- Keeps rain out between a robotic mower's plastic console and the cover it stands on; 20,000 a year.
- The console's rim is 2.5 mm thick. Its outer outline has corners at (−20, ±56) with radius 4, (75, ±54) with radius 300, (150, ±44) with radius 20 and (162, 0) with radius 90, all in mm. That is about 535 mm round.
- Only four screws pull it down, at (−9, ±45) and (128, ±28). There, solid bosses set the gap between rim and cover at 1.2 mm.
- Between screws the rim is free to bow.
- A locating lip on the cover stands 4.2 mm inside the outline.
- Outdoor temperatures, rain and sun at the exposed edge. Opened only for repair.

Four screws over 535 mm of rim are the problem: a firm rubber would lift the rim between them. Closed-cell EPDM foam needs only about 30 kPa at a quarter squeezed, and roughly twice that at the 40% which the 1.2 mm gap gives. On a rim 2.5 mm wide that is 535 × 2.5 × 0.06 = 80 N, or 20 N per screw, which is still little. It also stands weather and soaks up no water.

The sheet is 2 mm thick. At the screws it is squeezed to 1.2 mm, by 40%. If the rim bows up 0.3 mm between them, a quarter is still left.

The frame is 4.4 mm wide, from 0.8 mm outside the rim's outline to 3.6 mm inside it. The rim therefore lands on foam even when the parts sit slightly off, and the lip, 0.6 mm further in, keeps the frame in place. A steel-rule die cuts it from sheet in one stroke.

The part in build123d (millimetres):

```python
"""Console gasket. Closed-cell EPDM foam of 30 kPa at a quarter squeezed: the console has only four screws to squeeze it all round."""

from math import cos, radians, tan
from build123d import *

CONSOLE = [(-20, -56, 4), (75, -54, 300), (150, -44, 20), (162, 0, 90), (150, 44, 20), (75, 54, 300), (-20, 56, 4)]
CONSOLE_SEAL_T = 2  # as cut


def corner_ways(corners):
    """Each corner with the directions in which the outline reaches and leaves it."""
    points = [Vector(*c[:2]) for c in corners]
    return [(p, (p - points[k - 1]).normalized(), (points[(k + 1) % len(points)] - p).normalized()) for k, p in enumerate(points)]


def grown(corners, grow):
    """An outline of corners (u, v, radius), anticlockwise and moved outward all round."""
    if sum(a[0] * b[1] - b[0] * a[1] for a, b in zip(corners, [*corners[1:], corners[0]])) < 0:
        corners = corners[::-1]
    out = []
    for corner, (p, a, b) in zip(corners, corner_ways(corners)):
        p += Vector(a.Y + b.Y, -a.X - b.X) * (grow / (1 + a.dot(b)))
        out.append((p.X, p.Y, max(corner[2] + (grow if a.cross(b).Z > 0 else -grow), 0.4) if any(corner[2:]) else 0))
    return out


def sketch(corners, at=0, grow=0, plane=Plane.XY):
    """The face inside an outline with rounded corners, on a plane's offset."""
    corners, turns = grown(corners, grow), []
    for (_, _, r), (p, a, b) in zip(corners, corner_ways(corners)):
        half = radians(a.get_angle(b)) / 2
        turns.append((p - a * r * tan(half), p + (b - a).normalized() * r * (1 / cos(half) - 1), p + b * r * tan(half)) if r else (p,))
    edges = []
    for turn, after in zip(turns, [*turns[1:], turns[0]]):
        edges += [Edge.make_three_point_arc(*turn)] if len(turn) > 1 else []
        edges.append(Edge.make_line(turn[-1], after[0]))
    return plane.offset(at) * Face(Wire(edges))


with BuildPart() as p:
    extrude(sketch(CONSOLE, grow=0.8), CONSOLE_SEAL_T)
    extrude(sketch(CONSOLE, grow=-3.6), CONSOLE_SEAL_T, mode=Mode.SUBTRACT)

result = p.part
```
